Needed: the cover over a spindle motor's cooling fan. It lets air in from above, guides it to ducts in the body's four corners, and keeps fingers out.

Heights from the body's end face, centred on the shaft:
- Body: 103 (x) by 120 mm (y).
- A steel flange on it, 5 mm high, centres the part: a disc 114.8 mm across with flats 97.8 mm apart in x, cut away over the ducts. It has four M4 threads at x ±9.5, y ±48 mm, 5 mm deep. Four M5 screw heads, 8.5 mm across, stand on it at x ±44.2, y ±25.5 mm, up to 10 mm.
- Fan: 76 mm across, up to 26.5 mm, at 24,000 rpm. Its clamping disc and screw, 24 mm across, reach 34.5 mm.
- Openings at most 6 mm wide; total height up to 45 mm.
- Workshop air up to 40 °C, wood dust, knocks from tools.
- 2,000 a year, at low piece cost.

Low piece cost at this number favours one moulding, in glass-filled PA6 for stiffness against knocks. Everything opens along the shaft, so the mould needs no slides: 2.2 mm walls with 2.3° of draft.

The foot matches the body and fits round the steel flange with 0.4 mm a side, which the draft narrows to 0.2 mm at the flange's top. The arched top rises to 38.5 mm, just clear of the fan screw. Eight slots of 4.5 mm at 7 mm pitch let air in; the 2.5 mm bars between them are tied by two cross ribs. Below the grille an inlet ring, 64 mm across, ends 2 mm above the fan and hinders air from slipping back over the blades.

Four wells reach down to the flange. Their 3.6 mm floors take M4 x 8 screws, which enter the threads by 4.4 mm.

CAD program (FreeCAD, mm):

```python
"""Cowl."""

import math
import FreeCAD as App
import Part
from FreeCAD import Vector

BODY_W = 103
BODY_D = 120
CLEAR = {4: 4.5, 5: 5.5}
SEAT_FLANGE_T = 5
COWL_H, COWL_ARCH, COWL_DRAFT, COWL_EDGE = 38.5, 145, 2.3, 3
WALL = 2.2
WELL_AT, WELL_D, WELL_BORE, WELL_FLOOR, WELL_DRAFT = (9.5, 48), 11.5, 7.6, 3.6, 0.75  # four M4 screws into the steel flange, between the ducts
INLET_D, INLET_Z, INLET_T, GRILLE_SLOT, GRILLE_PITCH, GRILLE_SLOTS = 64, 28.5, 1.4, 4.5, 7, 8
RIB_Y, RIB_Z, RIB_T = 14.5, 29, 1.6  # two ribs under the grille


def corners(x, y):
    return [(x, y), (-x, y), (-x, -y), (x, -y)]


WELLS = corners(*WELL_AT)
WELL_SPREAD = COWL_H * math.tan(math.radians(WELL_DRAFT))


def rectangle(width, depth, z):
    points = [Vector(x, y, z) for x, y in corners(width / 2, depth / 2)]
    return Part.makePolygon(points + points[:1])


def cowl_form(inset):
    height = COWL_H + 1
    width, depth = BODY_W - 2 * inset, BODY_D - 2 * inset
    draft = 2 * height * math.tan(math.radians(COWL_DRAFT))
    block = Part.makeLoft([rectangle(width, depth, 0),
                           rectangle(width - draft, depth - draft, height)], True, True)
    arch = Part.makeCylinder(COWL_ARCH - inset, 2 * BODY_D, Vector(0, 0, -BODY_D))
    arch = arch.rotated(Vector(0, 0, 0), Vector(1, 0, 0), 90)
    arch = arch.translated(Vector(0, 0, COWL_H - COWL_ARCH))
    form = block.common(arch).Solids[0]
    return form.makeFillet(COWL_EDGE - inset, [e for e in form.Edges if e.CenterOfMass.z > 1])


def well_cones(diameter, z):
    return [Part.makeCone(diameter / 2, diameter / 2 + WELL_SPREAD, COWL_H, Vector(x, y, z))
            for x, y in WELLS]


def grille_ribs():
    ribs = []
    low, high = RIB_T / 2, RIB_T / 2 + WELL_SPREAD
    for y in (-RIB_Y, RIB_Y):
        points = [Vector(-INLET_D, y + dy, z) for dy, z in (
            (-low, RIB_Z), (low, RIB_Z), (high, RIB_Z + COWL_H), (-high, RIB_Z + COWL_H))]
        profile = Part.Face(Part.makePolygon(points + points[:1]))
        ribs.append(profile.extrude(Vector(2 * INLET_D, 0, 0)))
    return Part.makeCompound(ribs).common(Part.makeCylinder(INLET_D / 2, COWL_H + 1))


def grille_slot(x, reach):
    r = GRILLE_SLOT / 2
    a, b = Vector(x + r, -reach, INLET_Z), Vector(x + r, reach, INLET_Z)
    c, d = Vector(x - r, reach, INLET_Z), Vector(x - r, -reach, INLET_Z)
    outline = Part.Wire([
        Part.LineSegment(a, b).toShape(),
        Part.Arc(b, Vector(x, reach + r, INLET_Z), c).toShape(),
        Part.LineSegment(c, d).toShape(),
        Part.Arc(d, Vector(x, -reach - r, INLET_Z), a).toShape(),
    ])
    return Part.Face(outline).extrude(Vector(0, 0, COWL_H))


wells = well_cones(WELL_D, SEAT_FLANGE_T)  # screw wells

# inlet ring over the fan
ring_h = COWL_H - INLET_Z
ring = Part.makeCone((INLET_D + INLET_T) / 2, (INLET_D + 1.5 * INLET_T) / 2, ring_h, Vector(0, 0, INLET_Z))
ring = ring.cut(Part.makeCone((INLET_D - INLET_T) / 2, (INLET_D - 1.5 * INLET_T) / 2, ring_h, Vector(0, 0, INLET_Z)))

ribs = grille_ribs()
inner = ring.multiFuse(wells + ribs.Solids).common(cowl_form(WALL / 2))
cowl = cowl_form(0).cut(cowl_form(WALL)).fuse(inner)

cowl = cowl.cut(well_cones(WELL_BORE, SEAT_FLANGE_T + WELL_FLOOR))
cowl = cowl.cut([Part.makeCylinder(CLEAR[4] / 2, COWL_H, Vector(x, y, 0)) for x, y in WELLS])

# grille, with the ribs left standing across the slots
slots = []
for k in range(GRILLE_SLOTS):
    x = (k - (GRILLE_SLOTS - 1) / 2) * GRILLE_PITCH
    reach = math.sqrt((INLET_D / 2 - WALL - GRILLE_SLOT / 2) ** 2 - x ** 2)
    slots.append(grille_slot(x, reach))
cowl = cowl.cut(Part.makeCompound(slots).cut(ribs))

result = cowl.removeSplitter()
Part.show(result)
```
